A rotary hammer hangs in a drilling robot's feed by its neck. A yoke behind holds half of the neck; please design the front half of the clamp.

The neck is 72 mm in diameter, in a groove 19.05 mm high between shoulders of 77 and 78 mm. The yoke's front face lies 1 mm behind the neck's centre line. It has two M6 threads, 50 mm to each side of the centre and at half the groove's height, pointing forward. The hammer must come out forwards once your part is off, so the screws are driven from the front.

The clamp alone must hold the hammer against turning at 60 N·m, its peak; count on a friction of 0.15. The bit's 500 N thrust and constant blows run along the neck. There is concrete dust. 60 a year.

To hold 60 N·m at 36 mm radius with friction 0.15 on both halves, each screw must pull 60,000 / (0.15 × 4 × 36) = 2.8 kN. M6 gives that easily.

The cap is laser-cut from 19.05 mm 6061 plate. It is then milled to 18.9 mm wherever the plate is thicker, drilled, tumbled and anodised. At the plate's full height it would be exactly as high as the groove, with no play. Rolled plate can be some tenths of a millimetre too thick, and anodising adds a little, so such a cap might not go in. At 18.9 mm it has 0.15 mm of play before anodising.

- The bow round the neck is 8 mm thick. Its direct stress is 2,800 / (8 × 18.9) = 18.5 MPa. The screws pull 10 mm outside the bow's middle, which bends it by 2,800 × 10 / (18.9 × 8² / 6) = 138.9 MPa. Together that is 157 MPa, and 6061-T6 yields at 240 or more. A fully tightened M6 pulls some 9 kN and could bend the bow for good, so set the screws with thread-locker and tighten them to 4.5 N·m: about 3.75 kN each, and 211 MPa in the bow.
- The cap stops 1 mm short of the neck's centre. That leaves 2 mm to the yoke, so the screws squeeze the neck and never close metal on metal.
- Ears 14 mm deep make it 120 mm wide, 10 mm past each screw's middle. Their flat fronts seat the screw heads.
- Two 6.6 mm holes go straight through. An M6 x 30 screw then has 14 mm left for the yoke.

The model, in CadQuery:

```python
"""Neck cap. The neck's axis is upright at x = 0, y = 88; the front is -y, and the groove starts at z = 812.95."""

import cadquery as cq

T16 = 15.88
T19 = 19.05
CLEAR = {3: 3.4, 4: 4.5, 5: 5.5, 6: 6.6, 8: 9, 10: 11}
BIT_Y = 88
DECKS_Z = (872, 944)
FLOAT_GAP = 40
YOKE_Z = (DECKS_Z[0] - FLOAT_GAP - T19, DECKS_Z[1] + T16 + FLOAT_GAP)
NECK_D = 72
CAP_H = 18.9  # milled from T19 plate, so that it goes into the groove

CAP_SCREWS = [(x, 0) for x in (-50, 50)]

cap = (
    cq.Workplane("XY", origin=(0, BIT_Y, YOKE_Z[0] + (T19 - CAP_H) / 2))  # midway in the groove
    .circle(NECK_D / 2 + 8)
    .extrude(CAP_H)
    .moveTo(0, -7)
    .rect(120, 16)
    .extrude(CAP_H)
    .moveTo(0, 24.5)
    .rect(140, 51)
    .cutBlind(CAP_H)
    .moveTo(0, 0)
    .circle(NECK_D / 2)
    .cutBlind(CAP_H)
)

screw_holes = (
    cq.Workplane("XZ", origin=(0, BIT_Y - 15, YOKE_Z[0] + T19 / 2))
    .pushPoints(CAP_SCREWS)
    .circle(CLEAR[6] / 2)
    .extrude(-14)
)

result = cap.cut(screw_holes)
```
